A mecanum wheel has twelve free rollers, 30° apart. Design the part that holds one end of all twelve; a second copy, turned over, holds the other ends.

The datum is the wheel's axis on the rim's end face, with z into the wheel. The rim is 90 mm wide and 136 mm across, with twelve M4 threads on a 128 mm circle, one of them on +x. The hub motor's 118 mm casing passes through the middle. The first roller's axle is 8 mm thick and 98 mm long, with M5 threads in its ends. Its middle is at (110, 0, 45), and its near end at (110, 34.6, 10.4), so it lies at 45° to the wheel's axis.

The roller on the ground brings up to 220 N of weight, and 290 N along its axle at peak drive. This comes and goes with every turn. Two wheels of each robot have this hand: 240 parts a year.

One plate with twelve fingers gets its 30° pitch from the laser, which twelve loose brackets wouldn't. Each finger leaves the ring sideways and is bent up by 45°, so it meets its axle's end squarely. A 5.5 mm hole takes the M5 screw.

The load pulses at every turn, so fatigue decides. I estimate about 120 MPa at the finger's root, still to be tested. 6061-T6 aluminium would have little margin over a long life and tends to crack at so tight a bend, so the plate is 3 mm S355.

The roller's end lies further out than the ring, and thrust along the axle therefore twists the finger as well as bending it. That is why the finger is 22 mm wide at the bend, has a wide foot on the ring, and ends its inner edge in a round 8 mm notch instead of a sharp corner. The inside bend radius is 6 mm, twice the thickness.

The ring measures 142 mm outside and 118.3 mm inside. The fingers are bent one by one.

CAD program (FreeCAD, mm):

```python
"""Finger plate right."""

import FreeCAD as App
import Part
from FreeCAD import Vector
from math import cos, radians, sin, tan

CLEAR = {3: 3.4, 4: 4.5, 5: 5.5, 6: 6.6, 8: 8.4, 10: 10.2}
BREAK = 0.5
ROLLERS, ROLLER_CIRCLE_R, ROLLER_ANGLE = 12, 110, 45
ROLLER_SPAN = 98
FINGER_T, FINGER_RING_D, FINGER_BEND_R, FINGER_ROOT, FINGER_TIP_R, FINGER_HEEL = 3, 142, 6, (72, 94), 7, (78, 10)
FINGER_GUSSET, FINGER_NOTCH = (69, -8), 8
RIM_W = 90
RIM_BORE = 118.3
RIM_PCD = 128
SHEET = 3


def polar(r, angle):
    return r * cos(radians(angle)), r * sin(radians(angle))


def circle_of(pcd, count, start=0):
    return [polar(pcd / 2, start + 360 * k / count) for k in range(count)]


def outline(t, *corners):
    """A polygon of thickness t; a third number rounds its corner."""
    points = [Vector(c[0], c[1], 0) for c in corners]
    solid = Part.Face(Part.makePolygon(points + points[:1])).extrude(Vector(0, 0, t))
    for x, y, r in (c for c in corners if len(c) > 2):
        middle = Vector(x, y, t / 2)
        solid = solid.makeFillet(r, [e for e in solid.Edges if e.CenterOfMass.distanceToPoint(middle) < 1e-4])
    return solid


def drill(part, d, places, depth=2 * SHEET):
    """Holes through a wall at z = 0."""
    return part.cut([Part.makeCylinder(d / 2, 2 * depth, Vector(x, y, -depth)) for x, y in places])


def around(shape):
    """A copy of the shape for each roller."""
    return [shape.rotated(Vector(0, 0, 0), Vector(0, 0, 1), 360 * k / ROLLERS) for k in range(ROLLERS)]


def make_finger_plate_right():
    """A ring with twelve teeth; each has a finger bent up square to its roller. z = 0 is the outer face."""
    slant, t, r, (inner, outer) = radians(ROLLER_ANGLE), FINGER_T, FINGER_BEND_R, FINGER_ROOT
    corner = (ROLLER_SPAN / 2 - RIM_W / 2 * cos(slant)) / sin(slant)
    setback = r * tan(slant / 2)
    bend, hole = corner - setback, (ROLLER_SPAN / 2 * sin(slant) - corner) / cos(slant) - setback

    root = outline(t, FINGER_GUSSET, (outer, bend - 5, 4), (outer, bend), (RIM_PCD / 2, bend), (RIM_PCD / 2, FINGER_GUSSET[1]))

    section = Part.Face(Part.makePolygon([
        Vector(inner, bend, 0),
        Vector(inner, bend, t),
        Vector(outer, bend, t),
        Vector(outer, bend, 0),
        Vector(inner, bend, 0),
    ]))
    curve = section.revolve(Vector(0, bend, t + r), Vector(1, 0, 0), ROLLER_ANGLE)

    # The flap is drawn flat, then tilted about x onto the end of the bend
    flap = outline(t, (inner, 0), (outer, 0), (outer, t), (ROLLER_CIRCLE_R, hole - FINGER_TIP_R), (ROLLER_CIRCLE_R, hole + FINGER_TIP_R), FINGER_HEEL, (inner, t))
    flap = flap.fuse(Part.makeCylinder(FINGER_TIP_R, t, Vector(ROLLER_CIRCLE_R, hole, 0))).removeSplitter()
    flap = drill(flap, CLEAR[5], [(ROLLER_CIRCLE_R, hole)])
    tilt = App.Placement(
        Vector(0, bend + (r + t) * sin(slant), (r + t) * (1 - cos(slant))),
        App.Rotation(Vector(1, 0, 0), ROLLER_ANGLE),
    )
    flap = flap.transformed(tilt.toMatrix())

    finger = root.multiFuse([curve, flap]).removeSplitter()

    plate = Part.makeCylinder(FINGER_RING_D / 2, t)
    plate = plate.multiFuse(around(finger)).removeSplitter()

    left, middle, right = inner - FINGER_NOTCH, inner - FINGER_NOTCH / 2, inner
    low, high = bend - BREAK, bend - BREAK + FINGER_NOTCH
    notch = Part.Face(Part.Wire([
        Part.LineSegment(Vector(right, low, 0), Vector(right, high, 0)).toShape(),
        Part.Arc(Vector(right, high, 0), Vector(middle, high + FINGER_NOTCH / 2, 0), Vector(left, high, 0)).toShape(),
        Part.LineSegment(Vector(left, high, 0), Vector(left, low, 0)).toShape(),
        Part.Arc(Vector(left, low, 0), Vector(middle, low - FINGER_NOTCH / 2, 0), Vector(right, low, 0)).toShape(),
    ])).extrude(Vector(0, 0, t))
    plate = plate.cut(around(notch))

    plate = drill(plate, RIM_BORE, [(0, 0)])
    plate = drill(plate, CLEAR[4], circle_of(RIM_PCD, ROLLERS))
    return plate.removeSplitter()


result = make_finger_plate_right()
Part.show(result)
```
